From this fixed part hangs the turning half of a stratospheric gimbal, 20 kg, 15 of them payload, with its centre, taken at the payload's flange, 143 mm off the vertical axis when it looks sideways and 274 mm below the tops of the housing lugs when it looks down, through a 10 g shock and soaks at -70 °C. With heights from the reducer's seat, it holds the reducer's ring, 60 mm across and 5 thick, by eight M3 screws on 54 mm, with 47 mm clear inside; a stainless crossed roller bearing 80 x 96 x 8, top at -19, clamped from below by sixteen M3 screws on 107.5 mm; and it stands on eight housing lugs, top at -26, bore 215, with M4 threads on 224 mm from 22.5° and a 4 mm pin at 26.5°. Its upper face at -11.5 takes M3 screws for a motor mount at (46.9, ±23.5) and (70.9, ±23.5) and eight more on 107.5 mm at 90, 112.5, 135, 180, 225, 270, 292.5 and 315°, a driver must reach six M4 screws on 72 mm through it, and 20 are needed a year.

Gear, bearing and housing must share one axis, so their three seats are turned in one chucking, the gear's by back-boring, from 7075-T6. The spokes are milled last.

Eight spokes reach the lugs. The shock gives 1.96 kN. Downward, with the payload out sideways, the offset adds 281 N m, so the worst spoke takes 245 + 627 = 872 N. Sideways, with the payload down, it is worse: 538 N m, or 2 × 538 / (8 × 0.112) = 1201 N. Each is 4 mm wide and 16.5 deep at the hub: 1201 × 55 / 181 = 365 MPa, below 7075-T6's yield of about 500. That would be reached with the centre 375 mm below the lugs, so a long payload needs this sum again.

At -70 °C the aluminium shrinks about 0.12 mm more than the 96 mm bearing and would pinch it. The seat is therefore a skirt 1 mm thick with a 2 mm groove behind it, and it touches the bearing only near its free end, so it can give.

The gear sits in a tower above the deck. Six 7.6 mm holes in the 3 mm deck let the driver through, and two small ears carry the outer motor screws.

The part in CadQuery (millimetres):

```python
"""Bearing carrier."""

import math
import cadquery as cq

FIT = 0.02
EDGE = 0.3  # lead-in chamfer
M4_CLEAR = 4.5
M4_ROOM = 7.6  # counterbore and access hole for an M4 cap screw
SLIDE = 0.02  # on the hole of an m6 dowel
M3, M3_PITCH = 3, 0.5
UP, DOWN = 1, -1


def polar(r, angle):
    return (r * math.cos(math.radians(angle)), r * math.sin(math.radians(angle)))


def circle(d, count, start=0):
    return [polar(d / 2, start + k * 360 / count) for k in range(count)]


def turn(point, angle):
    return polar(math.hypot(*point), math.degrees(math.atan2(point[1], point[0])) + angle)


GEAR_Z = 54  # from the datum of LOW_LUG_Z up to the gear's mounting face, which is z = 0 here
SPLINE_R, SEAT_TOP, SPLINE_SCREWS = 30, 8, circle(54, 8)
ROOM_R = 23.5  # round the cup
MOTOR_X = 58.9
BRACKET_SCREWS = [(x, y) for x in (-12, 12) for y in (-23.5, 23.5)]
BRACKET_FEET = [(MOTOR_X + x, y) for x, y in BRACKET_SCREWS]
AZ_BEARING_R, AZ_BEARING_TOP = 48, -19  # crossed roller 80 x 96 x 8
AZ_SHOULDER_R = 45.2
CARRIER_R, CARRIER_Z, DECK_T, TOWER_R = 57, (-28, -11.5), 3, 31.5
SKIRT_T, SKIRT_GAP, SKIRT_ROOT, SKIRT_LAND, SKIRT_RELIEF = 1, 2, -20.5, -24, 0.2
SPOKE_W, SPOKE_END_W, SPOKE_END_R, SPOKE_END_T = 4, 10, 116, 6
AZ_OUTER_D = 107.5
AZ_OUTER_SCREWS = circle(AZ_OUTER_D, 16, 180 / 16)
AZ_HUB_SCREWS = circle(72, 6, 30)
BRIDGE_WAY = 112.5
BRIDGE_POSTS = circle(AZ_OUTER_D, 2, BRIDGE_WAY)
DRUM_R = 123
LUG_R = 107.5
LOW_LUG_Z = (21, 28)
LUG_CORNER = 5.5
LUG_COUNT, LOW_LUG_WAY = 8, 22.5
LUG_SCREW_R, LUG_BESIDE = 112, 4  # the carrier's dowel stands that many degrees beside a screw, in a wider spoke end
LOW_LUGS = circle(2 * LUG_SCREW_R, LUG_COUNT, LOW_LUG_WAY)
CARRIER_DOWEL_WAY = LOW_LUG_WAY + LUG_BESIDE
CARRIER_DOWEL = polar(LUG_SCREW_R, CARRIER_DOWEL_WAY)
SHELF_WAYS = (90, 135, 180, 270)
HOLDER_WAYS = (225, 315)
SHELF_SCREWS, HOLDER_POSTS = ([polar(AZ_OUTER_D / 2, way) for way in ways] for ways in (SHELF_WAYS, HOLDER_WAYS))

SPOKE_SEAT = LOW_LUG_Z[1] - GEAR_Z
SPOKE_TOP = SPOKE_SEAT + SPOKE_END_T
RIM_R = LUG_R - 2 * FIT
BOTTOM, TOP = CARRIER_Z
CARRIER_SECTION = [
    (AZ_BEARING_R, BOTTOM + EDGE), (AZ_BEARING_R + EDGE, BOTTOM),
    (RIM_R - 0.5, BOTTOM), (RIM_R, BOTTOM + 0.5),
    (RIM_R, SPOKE_SEAT), (SPOKE_END_R, SPOKE_SEAT),
    (SPOKE_END_R, SPOKE_TOP), (LUG_R - 1, SPOKE_TOP),
    (80, TOP), (TOWER_R, TOP),
    (TOWER_R, SEAT_TOP - EDGE), (TOWER_R - EDGE, SEAT_TOP),
    (SPLINE_R + EDGE, SEAT_TOP), (SPLINE_R, SEAT_TOP - EDGE),
    (SPLINE_R, 0), (ROOM_R, 0),
    (ROOM_R, TOP - DECK_T), (AZ_SHOULDER_R, TOP - DECK_T),
    (AZ_SHOULDER_R, AZ_BEARING_TOP), (AZ_BEARING_R + SKIRT_RELIEF, AZ_BEARING_TOP),
    (AZ_BEARING_R + SKIRT_RELIEF, SKIRT_LAND), (AZ_BEARING_R, SKIRT_LAND),
]


def inner_corner(vertex):
    """Whether a corner of the spider lies on the flank of a spoke's narrow part."""
    x, y, _ = vertex.toTuple()
    step = 360 / LUG_COUNT
    off = (math.degrees(math.atan2(y, x)) - LOW_LUG_WAY + step / 2) % step - step / 2
    return abs(math.hypot(x, y) * abs(math.sin(math.radians(off))) - SPOKE_W / 2) < 1e-3


def tapped(points, z, depth, into=DOWN):
    """M3 threads with their core holes, from their mouths at z."""
    r, core = M3 / 2, (M3 - M3_PITCH) / 2
    drilled = depth + 2 * M3_PITCH
    wall = [(0, 0), (r, 0), (r, depth), (core, depth), (core, drilled), (0, drilled + 0.6 * core)]
    shape = cq.Workplane("XZ").polyline([(x, into * h) for x, h in wall]).close().revolve().val()
    return (
        cq.Workplane("XY", origin=(0, 0, z))
        .pushPoints(points)
        .eachpoint(lambda loc: shape.moved(loc), True)
    )


def drilled_through(points, d, low, high):
    return cq.Workplane("XY", origin=(0, 0, low - 0.5)).pushPoints(points).circle(d / 2).extrude(high - low + 1)


# spokes, with a wider end where the dowel stands
spider = cq.Sketch().circle(CARRIER_R)
for k in range(LUG_COUNT):
    way = LOW_LUG_WAY + k * 360 / LUG_COUNT
    wide = CARRIER_DOWEL_WAY if k == 0 else way
    outline = [
        turn((r, side * w / 2), to)
        for r, w, side, to in (
            (0, SPOKE_W, -1, way),
            (88, SPOKE_W, -1, way),
            (LUG_R - 3, SPOKE_END_W, -1, way),
            (DRUM_R, SPOKE_END_W, -1, way),
            (DRUM_R, SPOKE_END_W, 1, wide),
            (LUG_R - 3, SPOKE_END_W, 1, wide),
            (88, SPOKE_W, 1, way),
            (0, SPOKE_W, 1, way),
        )
    ]
    spider = spider.polygon(outline + outline[:1])
spider = (
    spider.push(BRACKET_FEET[2:])
    .circle(4)
    .reset()
    .clean()
    .vertices()
    .filter(inner_corner)
    .fillet(LUG_CORNER)
    .reset()
)

part = (
    cq.Workplane("XZ")
    .polyline(CARRIER_SECTION)
    .close()
    .revolve()
    .intersect(cq.Workplane("XY").placeSketch(spider).extrude(50, both=True))
)

# groove round the skirt
skirt_r = AZ_BEARING_R + SKIRT_T
part = part.cut(
    cq.Workplane("XY", origin=(0, 0, BOTTOM))
    .circle(skirt_r + SKIRT_GAP)
    .circle(skirt_r)
    .extrude(SKIRT_ROOT - BOTTOM)
)

dowel_r = (4 + SLIDE) / 2
dowel_hole = (
    cq.Workplane("XZ", origin=(*CARRIER_DOWEL, 0))
    .polyline([
        (0, SPOKE_SEAT),
        (dowel_r + EDGE, SPOKE_SEAT),
        (dowel_r, SPOKE_SEAT + EDGE),
        (dowel_r, SPOKE_TOP),
        (0, SPOKE_TOP),
    ])
    .close()
    .revolve()
)

result = (
    part.cut(tapped(SPLINE_SCREWS, 0, 7.8))
    .cut(tapped(BRACKET_FEET + BRIDGE_POSTS + SHELF_SCREWS + HOLDER_POSTS, TOP, 7.3))
    .cut(drilled_through(LOW_LUGS, M4_CLEAR, SPOKE_SEAT, SPOKE_TOP))
    .cut(tapped(AZ_OUTER_SCREWS, BOTTOM, 7.8, UP))
    .cut(drilled_through(AZ_HUB_SCREWS, M4_ROOM, TOP - DECK_T, TOP))
    .cut(dowel_hole)
)
```
